Cooling air for a drone's electronics enters through an opening at each front corner of the nose. Design the grille that covers it; we need 200 a year.

The nose cover's wall is 2 mm thick. It has a recess of 21.2 x 88.2 mm, 1.2 mm deep, with 4 mm corners. Inside that, an opening of 18 x 85 mm goes right through and leaves a ledge 0.8 mm thick. A notch in one long edge of the recess lets a blade in behind the grille. A foam filter, 17 x 82 x 3 mm, sticks to the grille's back.

About 1.5 litres of air a second pass through each one. The grille must lie flush, stay put in flight and come out whenever the filter is changed, with no loose fasteners to drop. It sees rain, sun and -20 to 50 °C.

Flush in a 1.2 mm recess means a 1.2 mm plate, 20.6 x 88 mm, which leaves 0.3 mm at each side and 0.1 mm at each end. I print it in PA12 powder: the material is tough enough to bend at every filter change, and the hooks need no tool. Bare PA12 turns brittle in the sun, so the grille is painted grey.

Two fields of 14 slots, each 17 x 1.6 mm, stand either side of a solid bar. They open 28 x 17 x 1.6 = 762 mm², so 1.5 L/s passes at about 2 m/s. The ribs between the slots are 1.2 mm wide.

A hook at each end, 8 mm wide, reaches through the opening and catches 0.5 mm behind the 2 mm wall. To fit or remove the grille, the plate is bowed until the hooks pass. They stand far enough apart for the 82 mm filter to lie between them.

Powder printing holds about ±0.3 mm over 88 mm. With a gap of 0.1 mm all round and no play behind the wall, some grilles would jam at the hooks, where a file hardly reaches. So the hooks stand 0.3 mm clear of the opening's ends and have 0.2 mm of play behind the wall, by which the plate can lift.

The plate's ends keep their 0.1 mm, because they decide how far the grille can slide. A grille printed 0.3 mm short slides 0.25 mm either way from the middle, and each hook stands 0.15 mm further in, which leaves 0.5 - 0.25 - 0.15 = 0.1 mm of catch. With 0.3 mm at each end it would slide 0.45 mm, and a hook would let go. Longer hooks won't fit: the floor of the air box in the nose cover lies only about 0.1 mm below the lower one.

I therefore fit the length by hand. Each grille is tried in its painted nose cover before it is painted itself, and its ends are filed until it snaps in easily and lies flush, with about 0.1 mm to spare for its own paint. A hook that still binds behind the wall is filed too. The cover's recess varies as well, so a grille may still be too short for its cover: if a hook lets go when it is pushed endways, it must be printed again.

The model, in CadQuery, is of the grille as printed, before its ends are filed and it is painted:

```python
"""Grille. Air inlet at a corner of the nose: two fields of slots either side of a bar. It bows to snap in by a hook at each end."""

import cadquery as cq

WALL = 2
GRILLE_W = 20.6
SLOT_L = 17
GRILLE_H = 88  # the ends are filed to fit the nose cover's recess
GRILLE_T = 1.2
GRILLE_LEDGE = 1.5
GRILLE_BARB = 0.5
HOOK_PLAY = 0.3  # between a hook and the end of the opening
HOOK_LIFT = 0.2  # between a hook and the back of the wall
SIDES = (1, -1)

part = cq.Workplane("XY").rect(GRILLE_W, GRILLE_H).extrude(-GRILLE_T).edges("|Z").fillet(3.9)
for side in SIDES:
    slots = (
        cq.Workplane("XY", origin=(0, side * (GRILLE_H / 4 - 0.3), 0))
        .rarray(1, 2.8, 1, 14)
        .rect(SLOT_L, 1.6)
        .extrude(-GRILLE_T)
    )
    part = part.cut(slots)

edge = GRILLE_H / 2 - GRILLE_LEDGE - HOOK_PLAY
for side in SIDES:
    hook = (
        cq.Workplane("YZ")
        .polyline([(side * (edge + y), z) for y, z in ((-1, -1), (0, -1), (0, -WALL - HOOK_LIFT), (GRILLE_BARB + HOOK_PLAY, -WALL - HOOK_LIFT), (0, -WALL - 2), (-1, -WALL - 2))])
        .close()
        .extrude(4, both=True)
    )
    part = part.union(hook)

result = part.cut(cq.Workplane("XY").box(SLOT_L, 2.4, 0.6))
```
